- One of a pair that closes a vacuum interrupter at the end of an isolator's stroke, and on opening pulls its contacts apart, even if welded.
- Datum: its pivot, a 10.9 mm stud. Positions are (forward, up).
- Drive: a 16 mm roller rising in a straight line 17 mm forward, from -11 to 199 mm up, at most 209. The plate rests until 168. Contacts touch at 184.5 and are fully pressed at 193.5.
- Output: a 14 mm roller at (132, 181.5), pushed 14 mm forward.
- Opening: an 8 mm trunnion pin at (111, 232), which drops 8.5 mm on closing and must be lifted back.
- An 8 mm tie pin at (52, 167), its ends 8.06 mm for a press fit, joins the pair.
- Room: 8 mm between lever and guide.
- Force: up to 423 N at the output roller once the contacts touch.
- 12,000 a year; greased, dusty.

The plate must do nothing for most of the stroke and then act within 25.5 mm. So its track is straight up to 168 mm, where the roller passes without moving it. The bend that follows tilts the plate 4.8°.

The bend has two slopes. The first leans about 36° and only closes the gap, against little force. The second leans about 26°, because there the contact spring pushes back. Above it the track runs parallel to the roller's path again, so the spring cannot drive the roller down.

The track is 17 mm wide for a 16 mm roller, which touches one side at a time and can roll. A nose pushes the output roller. Above it a horn lies 0.4 mm under the trunnion pin and lifts it on the way back.

All this is one flat profile, so it is laser-cut from 5 mm sheet, with the pivot hole reamed, and the tie pin's hole too, for its press fit. Track, nose and horn are case-hardened against wear; the core of 16MnCr5 stays tough for the jolt of breaking a weld.

CAD program (build123d, mm):

```python
"""Cam plate. Rests while the rod crosses the air gap; the bend in its track then drives its nose against the output roller, and the end holds it.

On the way back its horn lifts the trunnion, and so tears welded contacts apart.
Drawn in the switch's coordinates: x points to the rear, y up, and the pivot is at (-293, 409)."""

from math import atan, atan2, cos, degrees, dist, radians, sin, tan
from build123d import *

O = (0, 0)
CUT = Mode.SUBTRACT
RUN = 0.06
PLATE = 5
ROD_X, BOTTLE_X = -310, -404
BACK_X = -283
LEVER_PIVOT = (-432, 637)
CAM_PIVOT = (-293, 409)
GAP = 6.5
WIPE = 2
TRUNNION = (BOTTLE_X, LEVER_PIVOT[1] + (GAP + WIPE) / 2)
LEVER_TILT = degrees(atan((GAP + WIPE) / 2 / (BOTTLE_X - LEVER_PIVOT[0])))
LEVER_ARM = 47
TIE = (-345, 576)
CAM_TILT = 4.8
TRACK = 17
TRACK_ROLLER = (7, 16, 7.8)
RAMP_Z, GUIDE_Z, OVERRUN = (577, 593.5, 602.5), (377, 634), 6  # RAMP_Z: the drive roller's height as the contacts start, touch and are pressed home
MAIN = (-104, 494)
DROOP = 25
FULL_SWING = 56


def polar(at, r, angle):
    return at[0] + r * cos(radians(angle)), at[1] + r * sin(radians(angle))


def bearing(a, b):
    return degrees(atan2(b[1] - a[1], b[0] - a[0]))


def swung(point, angle, about=O):
    return polar(about, dist(about, point), bearing(about, point) + angle)


REACH = MAIN[0] - ROD_X
CROSSHEAD = (ROD_X, MAIN[1] - REACH * tan(radians(DROOP)))
CROSSHEAD_TOP = MAIN[1] + REACH * tan(radians(FULL_SWING - DROOP))
KNEE = polar(LEVER_PIVOT, LEVER_ARM, LEVER_TILT - 90)
NOSE_SLOPE = bearing(KNEE, swung(swung(KNEE, -2 * LEVER_TILT, LEVER_PIVOT), -CAM_TILT, CAM_PIVOT))
KNEE_ROLLER = [(14, 6)]


def outline(*corners, mode=Mode.ADD):
    """Draws a polygon in the open sketch; a corner's third number is its radius."""
    with BuildSketch() as shape:
        turning = sum(a[0] * b[1] - a[1] * b[0] for a, b in zip(corners, corners[1:] + corners[:1]))
        Polygon(*[c[:2] for c in corners][:: 1 if turning > 0 else -1], align=None)
        for x, y, radius in (c for c in corners if len(c) == 3):
            fillet(shape.vertices().sort_by_distance((x, y, 0))[0], radius)
    add(shape.sketch, mode=mode)


def holes(d, *places):
    for place in places:
        with Locations(place):
            Circle(d / 2, mode=CUT)


aside, nose = (TRACK - TRACK_ROLLER[1]) / 2 - RUN, polar(KNEE, KNEE_ROLLER[0][0] / 2, NOSE_SLOPE - 90)
horn, horn_slope = polar(TRUNNION, 4.4, 270), bearing(TRUNNION, swung(polar(TRUNNION, GAP + WIPE, 270), -CAM_TILT, CAM_PIVOT))
path = [*[(ROD_X - aside, z) for z in (CROSSHEAD[1] - OVERRUN, RAMP_Z[0])],
        *[swung((ROD_X + aside, z), -share * CAM_TILT, CAM_PIVOT) for z, share in ((RAMP_Z[1], GAP / (GAP + WIPE)), (RAMP_Z[2], 1), (CROSSHEAD_TOP + 1, 1))]]
with BuildPart() as cam:
    with BuildSketch():
        outline((-327, GUIDE_Z[0] + 3, 16), (BACK_X - 1, GUIDE_Z[0], 6), (BACK_X + 6, GUIDE_Z[1], 8), (-322, GUIDE_Z[1], 8), (-350, 602, 20),
                (-378, 604, 8), (*polar(horn, 23, horn_slope), 2), (*polar(horn, -4, horn_slope), 2),
                (*polar(nose, 16, NOSE_SLOPE), 2), (*polar(nose, -5, NOSE_SLOPE), 2), (-348, 570, 20), (-334, 470))
        with BuildLine() as line:
            Polyline(*path)
            for corner in path[1:-1]:
                fillet(line.vertices().sort_by_distance((*corner, 0))[0], 12)
        SlotArc(line.wire(), TRACK, mode=CUT)
        holes(11, CAM_PIVOT)
        holes(8, TIE)
    extrude(amount=PLATE)

result = cam.part
```
